Holds a fan's impeller on the motor shaft. The impeller comes off for cleaning, so it should go on and off by hand, without tools. Datum: the front face of the impeller's hub.

- Shaft: 8 mm with an M8 × 1.25 thread, ending 16.5 mm in front of the datum.
- The shaft turns anticlockwise seen from the front, at 1,350 rpm, and starts many times a day. The nut must not work loose.
- A separate pin carries the torque; the nut only clamps.
- It may press on the hub within 7 mm of the axis.
- Air windows in the hub begin 22 mm from the axis and must stay open.
- The guard's inner face is 22.9 mm in front of the datum. Keep 5 mm away from it.
- Quantity: 100,000 a year.

The thread is right-handed. When the shaft starts anticlockwise, the nut's inertia makes it lag, and that tightens it.

Plastic threads are weak, so the thread runs the full 17 mm height, about two diameters. That also keeps the nut 5.9 mm from the guard. It is moulded in polypropylene with a cored hole, then drilled and tapped M8. An unscrewing core would avoid the second step but makes a dearer mould.

For the hand there is a cap of about 17 mm radius with eight round grips. It stays inside the 22 mm where the windows begin. The cap is a shell with 2 mm walls round a central boss, which avoids a thick lump that would sink as it cools. The boss stands 1 mm beyond the shell and presses on the hub over a 13 mm circle, so the rim never touches.

The model, in OpenSCAD:

```openscad
// Impeller nut. A ribbed hand nut with a right-hand M8 thread, which each start of the motor tends to tighten

$fn = 96;

DRAFT = 0.6;
SHAFT_D = 8;
NUT_R = 17;
NUT_H = 17;
NUT_GRIPS = 8;
NUT_DRAFT = 2;
NUT_FILLET = 3;
eps = 0.01;

function slope(height, angle = DRAFT) = height * tan(angle);

// A round post of radius r at its tip z1, thicker toward its root z0.
module post(r, z0, z1, draft = DRAFT) {
    height = abs(z1 - z0);
    root = r + slope(height, draft);
    translate([0, 0, min(z0, z1)])
        cylinder(h = height, r1 = z1 > z0 ? root : r, r2 = z1 > z0 ? r : root);
}

// An upright post whose tip edge is rounded to the radius fillet.
module rounded_post(r, z0, z1, draft, fillet) {
    steps = 24;
    arc_x = r + slope(fillet, draft) - fillet / cos(draft);
    arc_z = z1 - fillet;
    rotate_extrude()
        polygon(concat(
            [[0, z0], [r + slope(z1 - z0, draft), z0]],
            [for (i = [0 : steps])
                let (a = draft + (90 - draft) * i / steps)
                [arc_x + fillet * cos(a), arc_z + fillet * sin(a)]],
            [[0, z1]]
        ));
}

module grip() {
    post(1.5, 1, NUT_H - 3.5);
}

module grips() {
    for (i = [0 : NUT_GRIPS - 1])
        rotate([0, 0, i * 360 / NUT_GRIPS])
            translate([NUT_R, 0, 0])
                grip();
}

module nut() {
    difference() {
        union() {
            difference() {
                union() {
                    rounded_post(NUT_R - 0.5, 1, NUT_H, NUT_DRAFT, NUT_FILLET);
                    grips();
                }
                post(NUT_R - 2.5, 0, NUT_H - 2, NUT_DRAFT);
            }
            post(6.5, NUT_H - 1, 0);
        }
        translate([0, 0, -eps])
            cylinder(h = NUT_H + 2 * eps, d = SHAFT_D);
    }
}

nut();
```
